A robot's base joint needs a sliding stop piece. It lies in a ring-shaped track between the reducer's flange, radius 55 mm and 20 high, and a milled wall, radius 68. Heights count from the track's floor.

The turning link passes at height 40. From it hangs a screw head, 13 mm across and 8 high, at radius 59.5. At either end of the range the head strikes the piece and pushes it up to 25° along the track.

Two polyurethane buffers, 10 mm thick and 25 high, stop the piece. They start at height 3.3, and their ends stand 40° to each side of its middle. The piece must slide freely and may not climb out of the track.

To keep the joint's range, what the head strikes may be no more than 7 mm wide. The blow is about 5.4 kN. We build 1,500 joints a year, with one piece in each.

The tooth decides the material. It is 6 mm wide and 10 mm thick, and the screw head bears on it between heights 32 and 39, about 4.8 mm above its root. That gives 5,400 x 4.8 / (10 x 6² / 6) = 430 MPa, too much for cast aluminium or mild steel. Quenched and tempered 42CrMo4 takes it.

The curved body, the tooth and the thin ends would be slow to mill from bar. Investment casting forms them together.

The body runs from radius 55.5 to 67.5, which leaves 0.5 mm to slide on each side. It spans 80° and is 28 mm high, so each buffer bears on an end face over nearly its full height. Below the buffers, toes 3.2 mm thick at the body reach 5° further, and at rest the buffers lying over them keep the dog down.

Pushed further than 5°, the rear toe comes out from under its buffer. The head pushes some 20 mm above the buffer's middle, so the dog tips until its tooth meets the link, 1 mm up. It cannot climb out, but the rear toe then stands about 2 mm high. With a flat top it would reach 5.2 mm, and on the way back could catch on the end of the buffer, which starts at 3.3 mm. So the top of each toe slopes, from 3.2 mm at the body to about 1 mm at its end. Raised by 2 mm, that end reaches about 3 mm and slides back under the buffer, which then presses the dog down again.

The tooth ends at height 39, 1 mm below the moving link. It widens to 20 mm where it enters the body, with a 1.5 mm radius at the root.

CAD program (CadQuery, mm):

```python
"""Stop dog 25."""

import cadquery as cq

REDUCER_D = 110
REDUCER_HEIGHT = 40
POCKET_D = 134
BUFFER_HEIGHT = 25
STOP_HEAD = 13
STOP_GAP = 1
DOG_SPAN = 80
DOG_PLAY = 0.5
TOE_SPAN = 5
TOE_TOP = 3.2
TOE_SLOPE = 0.41  # the toes' tops fall to 1 mm at their ends, so that a raised toe slides back under its buffer
TOOTH_FOOT = 20
TOOTH_HEEL = 4.5
TRACK_CUT = 1

tooth = 6
stop_radius = (POCKET_D - STOP_HEAD) / 2 - 1
inner, outer = REDUCER_D / 2 + DOG_PLAY, POCKET_D / 2 + TRACK_CUT - DOG_PLAY
top, tip = round(TOE_TOP + BUFFER_HEIGHT), REDUCER_HEIGHT - STOP_GAP
neck = tip - 8.3

half = [(TOOTH_FOOT / 2, top - TOOTH_HEEL), (TOOTH_FOOT / 2, top + 0.5), (tooth / 2, neck), (tooth / 2, tip)]
stop_tooth = (
    cq.Workplane("YZ", origin=(stop_radius - 3.5, 0, 0))
    .polyline(half + [(-x, y) for x, y in half[::-1]])
    .close()
    .extrude(outer - 1.5 - (stop_radius - 3.5))
    .edges("|X").filter(lambda e: abs(e.Center().z - neck) < 0.1).fillet(1.5)
    .edges("|X and >Z").fillet(1)
)

part = (
    cq.Workplane("XZ")
    .moveTo(inner, 0)
    .lineTo(outer - 1, 0)
    .tangentArcPoint((outer, 1), relative=False)
    .lineTo(outer, top)
    .lineTo(inner, top)
    .close()
    .revolve(DOG_SPAN + 2 * TOE_SPAN, (0, 0, 0), (0, 1, 0))
    .rotate((0, 0, 0), (0, 0, 1), -DOG_SPAN / 2 - TOE_SPAN)
    .union(stop_tooth)
)

for side in (1, -1):
    above_toe = (
        cq.Workplane("YZ", origin=(inner - 1, 0, 0))
        .polyline([(0, TOE_TOP), (side * 10, TOE_TOP - 10 * TOE_SLOPE), (side * 10, tip), (0, tip)])
        .close()
        .extrude(outer - inner + 2)
        .rotate((0, 0, 0), (0, 0, 1), side * DOG_SPAN / 2)
    )
    part = part.cut(above_toe)

result = part
```
